- Half the housing of a handheld pipette controller; 20,000 a year; wiped with 70% ethanol.
- Datum: seam Y0; X rearward, Z up from the sole; points are (X, Z), mm.
- Other half: tongue 0.9 x 1.2 along the seam; posts for 2.2 screws at (20, 9), (-13.5, 54), (-34, 166.5), (49.5, 111.9).
- Nose socket: flange Ø42 x 2, 2 to 4 below (-69, 169.5), axis leaning 18°.
- Triggers: Ø17, through (-31.6, 116.1) and (-34.4, 89.9), sloping 15° down rearward.
- Valve block: rear face at (18.7, 89.2) pushes back with 16 N.
- Dial: Ø16, flange Ø18.4, at (26.2, 111.5), face at Y13. Lamp pipe: Ø3 at (5.7, 123.7).
- Rubber-sleeved motor: Ø23 with flats 18 apart, front and rear, upright at X9, held at Z29.5 and Z43.5.
- Charge socket: 5 x 7 x 11, at (-19, 2.1).
- Battery: 44 x 20.5 x 8.3, centred at (6.6, 144.8), tilted 26°, under a snap-on lid.
- Elastic band: 9.5 wide, round head and back, with four Ø3 pegs into each half.

So many neighbours call for one moulding that carries all their seats. ABS suits the wipes and takes fine ribs. The wall is 2 mm and the ribs 1.2 mm at the seam, but their draft brings them to about 1.5 mm at the wall. That is 75% of its thickness, where about 60% limits sink marks, so marks may show outside. Before the tool is cut, the ribs must be thinned to 0.9 mm at the seam, which gives about 1.2 mm at the wall. The deck under the battery must lose its 0.3 mm from the upper face, as the lid's catches hook under it, and the dial's well must still end at Y11, 0.3 mm clear of the dial's flange. They grow from the wall towards the seam with 0.6° draft, so the core pulls straight out. Trigger and charger openings are cut half into each shell for the same reason.

A groove 1.3 deep takes the other half's tongue with 0.1 to spare at its end. Screw heads sit at the bottom of Ø4.8 wells, 2.5 mm from the seam, so short screws reach the posts.

Two ribs stand end-on behind the valve block. With both triggers pressed, each takes 8 N on about 1.2 x 4 mm, or 1.7 MPa; thinned to 0.9 mm, 2.2 MPa, still little for ABS. The dial's well is Ø16.5 with its own wall, whose inner end holds the dial's flange in. A blind pocket under the lid's edge gives a pick its purchase.

CAD program (CadQuery, mm):

```python
"""Right shell."""

import math
import cadquery as cq


def pos(x, y, z):
    return cq.Location((x, y, z))


ALONG_X, ALONG_Y = cq.Location((0, 0, 0), (0, 90, 0)), cq.Location((0, 0, 0), (-90, 0, 0))
WALL, RIB, DRAFT, PLAY = 2, 1.2, 0.6, 0.2
SLOPE = math.tan(math.radians(DRAFT))
BALL_R, COLLAR_Z = 24, -11
BAND_W = 9.5
GROOVE = 0.6
BAND_R = 530
HEAD = cq.Location((-69, 0, 169.5), (0, 18, 0))
TO_BACK = cq.Location((0, 0, -BAND_R), (0, 8, 0)) * pos(0, 0, BAND_R)
BACK = HEAD * TO_BACK
GRIP = [(-27, 0, 28.5, 0, 18), (-24, 54.5, 30, 42.5, 17), (-20.5, 98.5, 29.5, 70.5, 17), (-13.5, 121, 26, 85.5, 17),
        (-7.5, 130, 26.5, 95, 17), (-8, 135.5, 35.5, 101, 17), (-27, 140.5, 55, 95, 17.5)]
OVAL = [(0, 0), (0.002, 0.45), (0.08, 0.9), (0.27, 1.05), (0.5, 1.05), (0.73, 1.05), (0.92, 0.9), (0.998, 0.45), (1, 0)]
PLAN = [(-67, 0, -8.5), (-66.7, 21, -8.5), (-61, 18, -8), (-25, 20, -1.5), (25, 23, 0), (68, 21, -8.5), (71, 14, -9), (71.2, 17, -9), (71.5, 0, -9)]
SECTIONS = 60
CROWN_Z, CROWN_R, CROWN_ACROSS = 17.5, 205, 23
LID_FRONT, LID_CORNER, LID_BACK, LID_EDGE = -30, -20, 63, 7.2
LIP_H = 1.2
DECK_Z = 1.5
HOOKS = [(-21, -1), (47, 1)]
HOOK_W = 8
LEAD_IN = 0.7
PRY_AT, PRY_W, PRY_H = BACK * pos(45, 15, LID_EDGE - 2), 8, 2.2  # blind pocket under the lid's edge
CELL = (44, 20.5, 8.3)
CELL_X = 5
PEG_D = 3
PEG_Z = -2
PEGS = (0.19, 0.38, 0.58, 0.77)
SHELL_SCREWS = [pos(20, 0, 9), pos(-13.5, 0, 54), BACK * pos(-41, 0, 7.5), BACK * pos(58, 0, -5)]
CLEAR = 2.4
SCREW_SEAT = 2.5
SCREW_WELL = 4.8
JACK, JACK_NOSE, JACK_AT = (5, 7, 11), (4.8, 1.8), pos(-19, 0, 2.1)  # socket for a 3.5 x 1.3 barrel plug; its nose reaches through the base
SOCKET_R = 19.6
FLANGE_R = 21
FLANGE_Z = -4
KEY_Y = 16.5
VALVES = cq.Location((-33, 0, 103), (0, 15, 0))
TRIGGER_D = 17
TRIGGER_PITCH = 26
STAGGER = 4
TRIGGER_L = 23.5
AXES = [(-s * STAGGER / 2, s * TRIGGER_PITCH / 2) for s in (1, -1)]
TRAVEL = 5
LUG_L = 24
LUG_W = 9
LUG_T = 2
BLOCK_X = TRIGGER_L + TRAVEL
BLOCK = VALVES * pos(BLOCK_X, 0, 0)
WEB_END = 25
THRUST_Z = 6
POT = (55, 23.5)
DIAL_D = 16
DIAL_H = 3.5
DIAL_Y = 13
DIAL_WELL_Y = DIAL_Y - DIAL_H + RIB + 0.3
LAMP, PIPE_D, PIPE_Y = (32, 30), 3, 17
PUMP = cq.Location((9, 0, 15), (0, 0, 180))
MOTOR_Z = 9.5
MOTOR_D = 20
MOTOR_FLATS = 15
BOOT_T = 1.5
CRADLES = (5, 19)


def at(frame, point):
    return cq.Vector((frame * cq.Location(point)).toTuple()[0])


def turned(*profile):
    """A solid about Z from (radius, z) corners."""
    return cq.Workplane("XZ").polyline(profile).close().revolve(360, (0, 0), (0, 1)).val()


def post(d, z0, z1):
    """A round boss or core pin: d across at z0, and thicker by its draft at z1."""
    return turned((0, z0), (d / 2, z0), (d / 2 + abs(z1 - z0) * SLOPE, z1), (0, z1))


def rib(low, high, start=0):
    """A drafted rib between two (x, z) corners that grows from y = start out to the wall."""
    (x0, z0), (x1, z1) = low, high
    end, grow = start + BALL_R, BALL_R * SLOPE
    across = (
        cq.Workplane("XY", origin=(0, 0, z0 - 1))
        .polyline([(x0, start), (x1, start), (x1 + grow, end), (x0 - grow, end)]).close()
        .extrude(z1 - z0 + 2)
    )
    upright = (
        cq.Workplane("YZ", origin=(x0 - 1, 0, 0))
        .polyline([(start, z0), (end, z0 - grow), (end, z1 + grow), (start, z1)]).close()
        .extrude(x1 - x0 + 2)
    )
    return across.intersect(upright).val()


def plan(inset, level=None):
    """Control points of the back's half outline, at one level or along the band's lower edge."""
    return [cq.Vector(x + inset * (1 - 2 * s), y and y - inset, level or z + 0.8 * inset) for (x, y, z), (s, _) in zip(PLAN, OVAL)]


def outline(row):
    """A Bezier curve on the control points, closed by a straight line."""
    return cq.Wire.assembleEdges([cq.Edge.makeBezier(row), cq.Edge.makeLine(row[-1], row[0])])


def grip_net(inset):
    """Control points of the grip's skin, moved inward by inset."""
    fronts = [cq.Vector(r[0], 0, r[1]) for r in GRIP] + [at(BACK, PLAN[0])]
    backs = [cq.Vector(r[2], 0, r[3]) for r in GRIP] + [at(BACK, PLAN[-1])]
    net = []
    for k, (*_, half) in enumerate(GRIP):
        front, back = (
            line[k] + cq.Vector(0, side * inset, 0).cross((line[k + 1] - line[max(k - 1, 0)]).normalized())
            for line, side in ((fronts, 1), (backs, -1))
        )
        row = [front + (back - front) * s + cq.Vector(0, share and half * share - inset, 0) for s, share in OVAL]
        net.append(row if k else [cq.Vector(p.x, p.y, inset + p.y * SLOPE) for p in row])
    return net


def skin(net):
    """A smooth face over a net of control points, lofted through sections that crowd towards both ends."""
    n = len(net) - 1
    sections = []
    for k in range(SECTIONS, -1, -1):
        s = k / SECTIONS
        t = s - 0.6 * math.sin(2 * math.pi * s) / (2 * math.pi)
        weights = [math.comb(n, i) * t**i * (1 - t) ** (n - i) for i in range(n + 1)]
        row = [sum((p * w for p, w in zip(column, weights)), cq.Vector(0, 0, 0)) for column in zip(*net)]
        sections.append(cq.Wire.assembleEdges([cq.Edge.makeBezier(row)]))
    return cq.Solid.makeLoft(sections).Faces()[0]


def crown(inset):
    """The arched back."""
    return cq.Solid.makeTorus(CROWN_R - CROWN_ACROSS, CROWN_ACROSS - inset).moved(pos(0, 0, CROWN_Z - CROWN_R) * ALONG_Y)


def band_zone(low, high):
    """All that lies between two heights over the band's middle line."""
    ring = turned((BAND_R + low, -30), (BAND_R + high, -30), (BAND_R + high, 30), (BAND_R + low, 30))
    return ring.moved(pos(0, 0, -BAND_R) * ALONG_Y)


def lid_zone():
    return (
        cq.Workplane("XZ")
        .polyline([(LID_CORNER, LID_EDGE - 1), (LID_CORNER, 0), (LID_BACK, 0), (LID_BACK, CROWN_Z + 1), (LID_FRONT, CROWN_Z + 1)]).close()
        .extrude(BALL_R, both=True)
        .intersect(cq.Workplane(obj=band_zone(LID_EDGE, 30)))
        .val()
    )


def back_wall(inset):
    """The back's outline as an upright solid."""
    half = cq.Solid.makeLoft([outline(plan(inset, level)) for level in (-20, 12)])
    return half.fuse(half.mirror("XZ")).clean()


def hull(inset):
    """The +Y half of grip, back and ball, solid."""
    edge, top = ([at(BACK, p) for p in plan(inset, level)] for level in (None, CROWN_Z + 1))
    net = grip_net(inset) + [edge]
    faces = [
        skin(net),
        cq.Face.makeRuledSurface(cq.Edge.makeBezier(edge), cq.Edge.makeBezier(top)),
        cq.Face.makeFromWires(outline(net[0])),
        cq.Face.makeFromWires(outline(top)),
    ]
    seam = [e for f in faces for e in f.Edges() if abs(e.positionAt(0.5).y) < 0.001]
    faces.append(cq.Face.makeFromWires(cq.Wire.assembleEdges(seam)))
    body = cq.Solid.makeSolid(cq.Shell.makeShell(faces))
    ball = cq.Solid.makeSphere(BALL_R - inset, angleDegrees1=-90, angleDegrees2=90, angleDegrees3=180)
    return body.cut(band_zone(3, 40).cut(crown(inset)).moved(BACK)).fuse(ball.moved(HEAD)).clean()


def band_seat(depth):
    ball = cq.Solid.makeSphere(BALL_R - depth, angleDegrees1=-90, angleDegrees2=90, angleDegrees3=360)
    return back_wall(depth).moved(TO_BACK).fuse(ball)


def pegs():
    """Where the band's pegs pass the inside of the +Y wall."""
    wall = cq.Edge.makeBezier(plan(WALL))
    return [pos(p.x, p.y, PEG_Z) * ALONG_Y for p in wall.positions(PEGS)]


def lip(outer, inner, height):
    """A strip along the seam between two insets; it stops short of the band."""
    faces = [cq.Workplane(obj=hull(inset)).faces("<Y").val() for inset in (outer, inner)]
    strip = cq.Compound.makeCompound(
        [cq.Solid.extrudeLinear(f, cq.Vector(0, height, 0)) for f in faces[0].cut(faces[1]).Faces()]
    )
    neck = cq.Solid.makeBox(23, 10, 20, cq.Vector(-11.5, -5, -20))  # a square end under the neck
    return strip.cut(band_zone(-7, 7).moved(HEAD)).cut(neck.moved(HEAD * pos(BALL_R + 4, 0, 0)))


def motor_section(grow, z0, z1):
    flats = cq.Workplane("XY", origin=(0, 0, z0)).rect(MOTOR_FLATS + 2 * grow, 30).extrude(z1 - z0)
    return cq.Workplane("XY", origin=(0, 0, z0)).circle(MOTOR_D / 2 + grow).extrude(z1 - z0).intersect(flats).val()


def seam_openings():
    """Trigger holes and the charge socket's hole, half in each shell."""
    holes = [cq.Solid.makeCylinder(TRIGGER_D / 2 + PLAY, TRIGGER_L - 4).moved(VALVES * pos(x + 8, 0, z) * ALONG_X) for x, z in AXES]
    return holes + [cq.Solid.makeCylinder(JACK_NOSE[0] / 2 + PLAY, 5).moved(JACK_AT * pos(0, 0, -4))]


def shell_ribs():
    """The ribs that both shells have."""
    stop, bay, tail = TRIGGER_L - LUG_T - 0.4, LID_FRONT - 2, LID_BACK + 0.5
    ribs = []
    keyway = cq.Workplane("XY").box(3 + PLAY, 2 * KEY_Y + 3.5, 6, centered=(True, True, False)).val().moved(pos(0, 0, FLANGE_Z + 1))
    for z, bore in ((FLANGE_Z - RIB - 0.35, SOCKET_R + 0.1), (FLANGE_Z + WALL + 0.35, KEY_Y - 1.5)):  # hold the head socket
        socket = cq.Solid.makeCylinder(bore, 20).moved(pos(0, 0, -10))
        ribs.append(rib((-BALL_R, z), (FLANGE_R + 1, z + RIB)).cut(socket).cut(keyway).moved(HEAD))
    for x, z in AXES:  # guide the triggers
        ribs.append(rib((stop - RIB, -LUG_L / 2), (stop, LUG_L / 2)).moved(VALVES * pos(x, 0, z)))
        guide = rib((stop - 0.5, -RIB / 2), (stop + TRAVEL + 1.5, RIB / 2), start=LUG_W / 2 + PLAY)
        ribs.append(guide.moved(VALVES * pos(x, 0, z + math.copysign(10, z))))
    for z in CRADLES:
        cradle = rib((-13, -RIB / 2), (25, RIB / 2)).cut(motor_section(BOOT_T - 0.25, -2, 2))
        ribs.append(cradle.moved(cq.Location(at(PUMP, (0, 0, MOTOR_Z + z)))))
    for z, x, y in ((5, JACK[0] + PLAY, JACK[1] + PLAY), (JACK[2] + 0.1, JACK[0] + PLAY, 4.6)):  # pocket of the charge socket
        pocket = cq.Solid.makeBox(x, y, 20, cq.Vector(-x / 2, -y / 2, 0))
        ribs.append(rib((-9, z), (4, z + RIB)).cut(pocket).moved(JACK_AT))
    ribs.append(rib((-RIB / 2, 0), (RIB / 2, 6), start=2.6).moved(JACK_AT * pos(0, 0, JACK[2] + 1)))  # gusset against the plug's push
    ribs += [  # the cell's bay
        rib((bay - RIB, DECK_Z - RIB), (bay, 20)).moved(BACK),
        rib((bay - RIB, DECK_Z - RIB), (tail + RIB, DECK_Z)).moved(BACK),
        rib((tail, DECK_Z - RIB), (tail + RIB, 9)).moved(BACK),
    ]
    for side in (-1, 1):  # locate the cell
        end, flank = CELL_X + side * (CELL[0] / 2 + 1.1), CELL_X + side * 12
        ribs.append(rib((end - RIB / 2, DECK_Z - 1), (end + RIB / 2, DECK_Z + 1.8)).moved(BACK))
        ribs.append(rib((flank - RIB / 2, DECK_Z - 1), (flank + RIB / 2, DECK_Z + 3), start=CELL[1] / 2 + PLAY).moved(BACK))
    openings = []
    for x, out in HOOKS:  # slots for the lid's catches
        slot = (
            cq.Workplane("XZ")
            .polyline([(out * u, z) for u, z in ((-2, -2), (0, -2), (0, -LEAD_IN), (2 * LEAD_IN, LEAD_IN), (-2, LEAD_IN))]).close()
            .extrude(HOOK_W / 2 + PLAY, both=True)
        )
        openings.append(slot.val().moved(BACK * pos(x, 0, DECK_Z)))
    openings.append(cq.Workplane("XY").box(13, 16, 5).val().moved(BACK * pos(37, 0, DECK_Z)))  # way to the cell's plug
    return ribs[0].fuse(*ribs[1:]).clean().cut(*openings)


def half_shell(bosses, seam_lip):
    shell = (
        cq.Workplane(obj=hull(0))
        .faces("<Z").edges(">Y").fillet(1)
        .cut(hull(WALL).cut(shell_ribs(), *bosses))
        .cut(seam_lip)
        .cut(band_zone(-BAND_W / 2, BAND_W / 2).cut(band_seat(GROOVE)).moved(HEAD))
        .cut(lid_zone().moved(BACK))
    )
    for opening in seam_openings() + [post(PEG_D, -2, WALL + 1).moved(BACK * p) for p in pegs()]:
        shell = shell.cut(opening)
    return shell.cut(cq.Solid.makeCylinder(BALL_R, 15).moved(HEAD * pos(0, 0, COLLAR_Z - 15)))


dial, lamp = (VALVES * pos(x, 0, z) * ALONG_Y for x, z in (POT, LAMP))
bosses = [post(SCREW_WELL + 2.4, 0, BALL_R).moved(p * ALONG_Y) for p in SHELL_SCREWS] + [post(PIPE_D + 3, PIPE_Y - 5, BALL_R).moved(lamp)]
bosses += [rib((0, -RIB / 2), (30, RIB / 2)).moved(BLOCK * pos(WEB_END + PLAY, 0, z)) for z in (-THRUST_Z, THRUST_Z)]  # take the fingers' push off the valve block
bosses += [
    post(DIAL_D + 3, DIAL_WELL_Y, BALL_R).moved(dial),
    rib((-PRY_W / 2 - RIB, -PRY_H / 2 - RIB), (PRY_W / 2 + RIB, PRY_H), start=-RIB).moved(PRY_AT),
]  # walls of the dial's well and the pry pocket

shell = half_shell(bosses, lip(1, WALL + 0.1, LIP_H + 0.1))
for p in SHELL_SCREWS:
    shell = shell.cut(post(SCREW_WELL, SCREW_SEAT, BALL_R).moved(p * ALONG_Y))
    shell = shell.cut(cq.Solid.makeCylinder(CLEAR / 2, 8).moved(p * ALONG_Y * pos(0, 0, -4)))
shell = (
    shell
    .cut(cq.Solid.makeCylinder((PIPE_D + PLAY) / 2, 15).moved(lamp * pos(0, 0, 7)))
    .cut(post(DIAL_D + 0.5, 7, BALL_R).moved(dial))
    .cut(rib((-PRY_W / 2, -PRY_H / 2), (PRY_W / 2, PRY_H / 2)).moved(PRY_AT))
)

result = shell
```
